The white outer body of a self-driving shopping cart, round the lower part of a lift-out basket and up a rear spine. Heights from the floor; x back from the basket's front, on the centreline.
- Basket: 454 × 379 mm, from 362 mm up; from 759 mm up a collar stands 3.2 mm proud all round. It is weighed, can shift 2 mm, and must never touch the shell. Hands reach its slots from the sides at x 156 to 288, 797 to 843 mm up.
- Lower body: top at 289 mm, 18 mm outside the basket at the sides. A scanner needs at least 7 mm of free gap above it.
- Deck, underside at 323 mm: screws at x 134, y ±174 and x 385, y ±159 hold the shell through bonded-in posts.
- Column: x 479 to 509, y ±60, with a cross bar at x 466 to 479, y ±140, from 899 mm up. The shell goes on from above, held 21 mm back so that the bar passes through the spine's open front. A panel closes the spine at x 462.
- Head: x 462 to 531, y ±128, over the opening in the spine's sloping top, with 0.5 mm between head and shell.
- No screws may show. Knocks only, no payload. 60 a year.

The shell is over half a metre high and has one smooth skin. Made in sections, each one would need joints bonded, filled and sanded, so I mould it whole in ABS and paint it.

It draws off its core upright, with 0.6° of draft on the upright edge of the spine. A slide forms the spine's open front. The wall is 4.2 mm, so that the melt runs all the way round.

The front edge lies at 435 mm, then sweeps up behind the hand slots into the spine; hands reach the basket freely. At least 3 mm stays open between shell and basket, half as much again as the basket can shift. The edge is rounded to 2.5 mm where hands and goods pass.

The bottom edge is at 297 mm, which leaves 8 mm for the scanner. Inside, four thin tapered ribs mark where the posts are bonded, so they meet the deck's screws and nothing shows outside.

The model, in CadQuery:

```python
"""Upper shell. z = 0 is the floor, x = 0 lies 222 mm behind the basket's front, +x points to the rear and -y is the left side."""

from math import cos, radians, sin, tan
import cadquery as cq

PLAN_FRONT = -222
PLAN_ARCS = [(530, 9), (110, 81), (700, 109), (126, 170), (220, 180)]  # radius, heading at its end
PLAN_FLAT = 4  # a flat between two arcs, as in the basket, whose sheet is bent hot
WALL = 3
FAR = 1200
BODY_ROWS = [(297, 17, 7), (435, 10, 2.5), (560, 6.5, 1.5), (720, 4, 0.5), (900, 2, 0)]
SILL_Z, SWEEP_X, SWEEP_A, SWEEP_B, SILL_ROUND = 435, 236, 103, 140, 2.5  # the edge that sweeps up round the basket
SHOULDER = [(247, 886), (266, 859), (293, 812), (322, 755)]
DRAFT = 0.6  # degrees, on the spine's upright front edge and on the ribs
UPPER_WALL = 4.2  # thicker, so that the melt runs all round it
POST_HEADINGS = (83, 104)
POST_GROW = -10
POST_SHIFT = 6.3
POST_RIB = (1.8, 18.5, 100)  # the foot of a rib in the upper shell places each post
HEAD_Z0 = 750
HEAD_Z1 = 940
HEAD_X, HEAD_A, HEAD_B = 225, 84, 130  # in plan, the part of an ellipse behind the front panel
HANDLE_Y = 128
DECK_Z = 323


def polar(r, angle, centre=(0, 0)):
    return centre[0] + r * cos(radians(angle)), centre[1] + r * sin(radians(angle))


def plan_arcs():
    """The left half of the plan from the front to the rear: centre, radius, first and last heading of each arc."""
    arcs, point, heading = [], (PLAN_FRONT, PLAN_FLAT / 2), 0
    for radius, end in PLAN_ARCS:
        centre = polar(radius, heading, polar(PLAN_FLAT, heading - 90, point))
        arcs.append((centre, radius, heading, end))
        point, heading = polar(-radius, end, centre), end
    return arcs


def plan(z, grow=0, shift=0):
    left = [
        [polar(-radius - grow, a, (x + shift, y)) for a in (first, (first + end) / 2, end)]
        for (x, y), radius, first, end in plan_arcs()
    ]
    right = [[(x, -y) for x, y in reversed(arc)] for arc in reversed(left)]
    outline = cq.Workplane("XY", origin=(0, 0, z)).moveTo(*right[-1][-1])
    for start, middle, stop in left + right:
        outline = outline.lineTo(*start).threePointArc(middle, stop)
    return outline.close().val()


def upper_skin(inset=0):
    """The smooth body through rows of the plan; inset gives the room inside it."""
    return cq.Workplane(obj=cq.Solid.makeLoft([plan(z, grow - inset, shift) for z, grow, shift in BODY_ROWS]))


def post_place(heading, side):
    """Upright, on the axis of a shell post, with -y toward the wall."""
    (x, y), radius = next(arc[:2] for arc in plan_arcs() if heading <= arc[3])
    x, y = polar(-radius - POST_GROW, heading, (x + POST_SHIFT, y))
    x_dir = (-side * sin(radians(heading)), -cos(radians(heading)), 0)
    return cq.Plane(origin=(x, -side * y, 0), xDir=x_dir, normal=(0, 0, 1)).location


def basket_bay():
    return (
        cq.Workplane("XZ")
        .moveTo(SWEEP_X - SWEEP_A, SILL_Z)
        .ellipseArc(SWEEP_A, SWEEP_B, 270, 359)
        .line(*polar(FAR / 2, 90 - DRAFT))
        .lineTo(-FAR, FAR)
        .lineTo(-FAR, SILL_Z)
        .close()
        .extrude(FAR / 2, both=True)
    )


def under_shoulder(inset=0):
    line = [(x - 0.6 * inset, z - inset) for x, z in SHOULDER]
    return (
        cq.Workplane("XZ")
        .spline(line)
        .lineTo(FAR, line[-1][1])
        .lineTo(FAR, 0)
        .lineTo(-FAR, 0)
        .lineTo(-FAR, line[0][1])
        .close()
        .extrude(FAR / 2, both=True)
    )


def head_opening():
    """The way through the shoulder, under the head."""
    return (
        cq.Workplane("XY", origin=(HEAD_X, 0, HEAD_Z0))
        .ellipse(HEAD_A - WALL - 2, HEAD_B - WALL - 2)
        .workplane(offset=HEAD_Z1 - HEAD_Z0)
        .ellipse(HEAD_A - WALL + 1, HEAD_B - WALL + 1)
        .loft(ruled=True)
    )


POSTS = [post_place(heading, side) for side in (-1, 1) for heading in POST_HEADINGS]


def upper_shell_room():
    """Less the ribs that place the posts."""
    thickness, reach, height = POST_RIB
    widening = 2 * height * tan(radians(DRAFT))
    rib = (
        cq.Workplane("XY", origin=(0, -reach - 4, DECK_Z))
        .rect(thickness, 8)
        .workplane(offset=height)
        .rect(thickness + widening, 8 + widening)
        .loft(ruled=True)
    )
    room = upper_skin(UPPER_WALL).intersect(under_shoulder(UPPER_WALL))
    for place in POSTS:
        room = room.cut(cq.Workplane(obj=rib.val().moved(place)))
    return room


def upper_shell_body():
    """Solid, with the rounded edge that runs round the basket."""
    bay = basket_bay()
    bay_shell = bay.shells().val()

    def on_sill(e):
        points = [cq.Vertex.makeVertex(*e.positionAt(k).toTuple()) for k in (0, 0.5, 1)]
        return e.BoundingBox().ylen < 2 * HANDLE_Y and all(bay_shell.distance(p) < 0.01 for p in points)

    body = upper_skin().intersect(under_shoulder()).cut(bay)
    return body.edges().filter(on_sill).fillet(SILL_ROUND)


result = upper_shell_body().cut(upper_shell_room()).cut(head_opening())
```
